Design the frame-side half of the joint on which a spraying drone's rotor arm folds. Datum: the pivot at the arm's mid-height; x along the stowed arm, y toward the frame, z along the pivot.

- Arm root: 58 mm high, but 62 mm at its collar, 50 to 55 mm out, which swings in between the fork's plates; on two 20 mm stubs in bushes 22 mm outside and 7 mm long, with a 32 x 0.8 mm shim on each side.
- It opens 139.5° away from the frame, onto a 14 x 20 x 6 mm rubber pad squeezed by 0.6 mm. The pad meets the root's flank, 29 mm off the arm's axis and 37 mm out.
- Frame: face at y = 61; M6 at z = ±13, x = -107, -63 and 18; a 30 mm lead hole at x = -34.
- Latch lever: 39 mm high, on 6 mm dowels at (-107, -3), pulling 2.0 kN when latched and 2.8 kN as it passes dead centre.
- Another arm's tube passes 44 mm above or below mid-height.

Thrust peaks at 525 N, 819 mm out. Outdoors, chemical mist. 4,000 a year.

Thrust puts 525 N x 0.819 m = 430 N·m on this joint. Two 5 mm plates, 74 mm apart outside, hold the bushes 67 mm between centres, so each takes up to 6.4 kN.

At 4,000 a year I investment-cast the fork in A356 and powder coat it. Only fits and screw holes are machined. Thrust faces at z = ±30 leave 0.4 mm of play in all over root and shims. One side cutter reaches both, and both pivots are reamed in line in the same set-up.

Toward the latch the fork closes into a box, with four cored pillars for the long M6 screws. They clamp the box straight onto the frame. The lever's dowels sit in thickened lugs on that same end, so the latch force has a short path. An anvil between the plates carries the rubber pad, parallel to the open arm's flank. The lead hole continues through the back wall, and shallow pockets lighten the plates.

The part in CadQuery (millimetres):

```python
"""Hinge fork."""

import math
import cadquery as cq

SIDES = (-1, 1)
CLEAR = {3: 3.4, 4: 4.5, 5: 5.5, 6: 6.6, 8: 9}  # ISO 273 medium
STOCK = 0.4  # left on castings where they are machined

HINGE_X = 235
FOLD = 139.5
FORK_H, FORK_GAP, FORK_BACK, FORK_WALL = 37, 32, 61, 5
FORK_X = (-120, 32)
FORK_BOSS, FACER_D, FACER_Y = 30, 125, -44  # the thrust faces, and the side cutter that mills them
BOX_X, BOX_Y, PILLAR_D, PILLAR_CORE, PILLAR_SEAT = -51, 18, 14, 8.5, 6  # the closed end, which hands the arm's moment to the crossbeam
CABLE_X = -34
CROSS_X = 320
PORT_X, PORT_Z = 22, 13
FORK_TAIL_BOLT = 18
FORK_BOLTS = [(x, s * PORT_Z) for x in (HINGE_X - CROSS_X - PORT_X, HINGE_X - CROSS_X + PORT_X, FORK_TAIL_BOLT) for s in SIDES]
ROOT_R = 29
SHIM_D = 32
PIVOT_BUSH_D = 22
LEVER_PIVOT = (-107, -3)
LEVER_H = 19.5
LEVER_DOWEL = 6
STOP_X, PAD_W, PAD_H, PAD_T = 37, 14, 20, 6
PAD_SET = 0.6  # squeeze of the latched pad: 2 kN or 73 N m, and still the rotor motor's peak torque, 28 N m, after 0.29 of wear along the link from latch lever to arm root
STOP_Y = PAD_SET - PAD_T - ROOT_R


def plate(corners, zs):
    """A plate between two heights, through corners (x, y), or (x, y, radius) where rounded."""
    low, high = sorted(zs)
    solid = cq.Workplane("XY", origin=(0, 0, low)).polyline([c[:2] for c in corners]).close().extrude(high - low)
    for corner in corners:
        if len(corner) > 2:
            x, y, radius = corner
            solid = solid.edges(cq.selectors.NearestToPointSelector((x, y, (low + high) / 2))).fillet(radius)
    return solid


def block(xs, ys, zs, radius=0, about="Z"):
    """A box between limits, its edges along one axis rounded."""
    xs, ys, zs = sorted(xs), sorted(ys), sorted(zs)
    solid = cq.Workplane("XY", origin=(xs[0], ys[0], zs[0])).box(xs[1] - xs[0], ys[1] - ys[0], zs[1] - zs[0], centered=False)
    return solid.edges("|" + about).fillet(radius) if radius else solid


def turned(x, y, angle):
    """A point turned about the hinge axis."""
    c, s = math.cos(math.radians(angle)), math.sin(math.radians(angle))
    return x * c - y * s, x * s + y * c


blank = False

fork = plate([(FORK_X[0], FORK_BACK), (FORK_X[0], -12, 12), (-62, -33, 25), (26, -25, 24), (FORK_X[1], FORK_BACK)], (-FORK_H, FORK_H))

back = FORK_BACK - FORK_WALL
jaws = (
    plate([(-130, -60), (45, -60), (45, back), (BOX_X, back), (BOX_X, BOX_Y, 6), (-130, BOX_Y)], (-FORK_GAP, FORK_GAP))
    .faces("|Z").edges().filter(lambda e: e.Center().y > BOX_Y - 1)
    .chamfer(3)
)
fork = fork.cut(jaws)

depth = FORK_BACK - BOX_Y - FORK_WALL
pillars = (
    cq.Workplane("XZ", origin=(0, FORK_BACK, 0))
    .pushPoints([(x + math.copysign(6, x - HINGE_X + CROSS_X), z) for x, z in FORK_BOLTS[:4]])
    .slot2D(12 + PILLAR_D, PILLAR_D)
    .extrude(depth)
)
cavity = block((FORK_X[0] + 4, BOX_X - 7), (FORK_BACK - depth, FORK_BACK), (-FORK_GAP, FORK_GAP), 4, "Y").cut(pillars)
cores = (
    cq.Workplane("XZ", origin=(0, FORK_BACK, 0))
    .pushPoints(FORK_BOLTS[:4])
    .circle(PILLAR_CORE / 2)
    .extrude(FORK_BACK - BOX_Y - PILLAR_SEAT)
)
fork = fork.cut(cavity).cut(cores)
fork = fork.union(block((FORK_X[0] - 9, FORK_X[0] + 4), (22, 27), (-14, 14), 4, "Y"))

# the anvil that stops the open arm
near, far = (turned(STOP_X + s * PAD_W / 2, STOP_Y, -FOLD) for s in SIDES)
fork = fork.union(plate([(BOX_X - 1, 30), (near[0], near[1] + 3), near, far, (-57, far[1] + 2), (-57, BOX_Y + 2)], (-PAD_H / 2, PAD_H / 2)))
fork = fork.union(plate([(-56, far[1] + 2), (-57, far[1] + 2), (-74, BOX_Y + 1), (-56, BOX_Y + 1)], (-6, 6)))

for s in SIDES:
    fork = fork.union(cq.Workplane("XY", origin=(0, 0, s * FORK_H)).circle(SHIM_D / 2).extrude(-s * (FORK_H - FORK_BOSS + STOCK)))
    fork = fork.union(block((-SHIM_D / 2, SHIM_D / 2), (0, FORK_BACK), (s * (FORK_BOSS - STOCK), s * FORK_H)))
    lug = [(FORK_X[0], BOX_Y + 1), (FORK_X[0], -12, 10), (-97, -12, 10), (-97, BOX_Y + 1)]
    fork = fork.union(plate(lug, (s * (LEVER_H + 0.5), s * FORK_H)))
    fork = fork.cut(block((-116, -101), (5, BOX_Y - 1), (s * (LEVER_H + 4.5), s * FORK_H), 3))
    for pocket in ([(-114, 53), (-114, 24), (-100, 24), (-100, 53)], [(-94, 53), (-92, -15), (-60, -26), (-60, 53)],
                   [(-51, 45), (-51, -25), (-19, -22), (-19, 12)], [(-47, 53), (-12, 18), (21, 18), (24, 53)]):
        fork = fork.cut(plate([(*p, 3) for p in pocket], (s * FORK_H - 1, s * FORK_H + 1)))

fork = fork.cut(block((BOX_X, CABLE_X + 17.5), (FORK_BACK - FORK_WALL, FORK_BACK), (-17.5, 17.5), 7, "Y"))

if not blank:
    for s in SIDES:
        fork = fork.cut(cq.Workplane("XY", origin=(0, FACER_Y, s * FORK_BOSS)).circle(FACER_D / 2).extrude(-s * 4))  # the thrust faces
    for (x, y), d in (((0, 0), PIVOT_BUSH_D), (LEVER_PIVOT, LEVER_DOWEL - 0.03)):
        fork = fork.cut(cq.Workplane("XY", origin=(x, y, -FORK_H)).circle(d / 2).extrude(2 * FORK_H))
    for bolts, y in ((FORK_BOLTS[:4], BOX_Y + PILLAR_SEAT), (FORK_BOLTS[4:], FORK_BACK)):
        fork = fork.cut(cq.Workplane("XZ", origin=(0, y, 0)).pushPoints(bolts).circle(CLEAR[6] / 2).extrude(PILLAR_SEAT))

result = fork
```
